A crank shakes a bamboo instrument through a link with a bought ball link at each end. You design the piece between them; 60 a year.

The balls' centres are 85 mm apart when the instrument hangs plumb. Each plastic end has an M3 thread whose mouth is 19 mm from its ball's centre, and the thread is 11 mm deep. The distance must be adjustable by a few millimetres at assembly, and each end is then locked with an M3 nut, 2.4 mm thick.

The working load is 4.8 N, push and pull, 9 times a second, with blows estimated at 23 N. A motor lies close under the link's path, so keep everything between the two plastic ends within 3.5 mm of the line between the balls. Dry, indoors, no maintenance.

The room and the M3 ends both point to a plain 3 mm rod. I choose stainless 304, which needs no coating that would spoil the threads.

Each end should grip 8 mm of thread, leaving 3 mm of depth for adjustment inward. The rod therefore starts 19 - 8 = 11 mm from each ball, and its length is 85 - 2 x 11 = 63 mm. M3 is cut 14 mm along from each end: 8 mm in the plastic, 2.4 for the nut, and the rest for screwing further in. The tips have a 0.3 mm chamfer to start the thread.

Strength is no issue. Taking even the 2.4 mm thread core over the full 85 mm, the rod buckles at about 420 N, against blows of 23 N. The widest thing between the plastic ends is the nut, 3.2 mm out at its corners.

The model, in CadQuery:

```python
"""Long link. A rod along Z with M3 at both ends, for two ball links."""

import cadquery as cq

LINK_L = {"High": 85, "Low": 55}  # between the balls; screwing the two ends in or out, by up to 4 in all, sets the instrument plumb
ROD_D = 3
ROD_IN = 8
END_L = 19
LEAD_IN = 0.3
ROD_START = END_L - ROD_IN


def rod_length(row):
    return LINK_L[row] - 2 * ROD_START


row = "High"

link = (
    cq.Workplane("XY")
    .circle(ROD_D / 2)
    .extrude(rod_length(row))
    .edges("%CIRCLE")
    .chamfer(LEAD_IN)
)

result = link
```
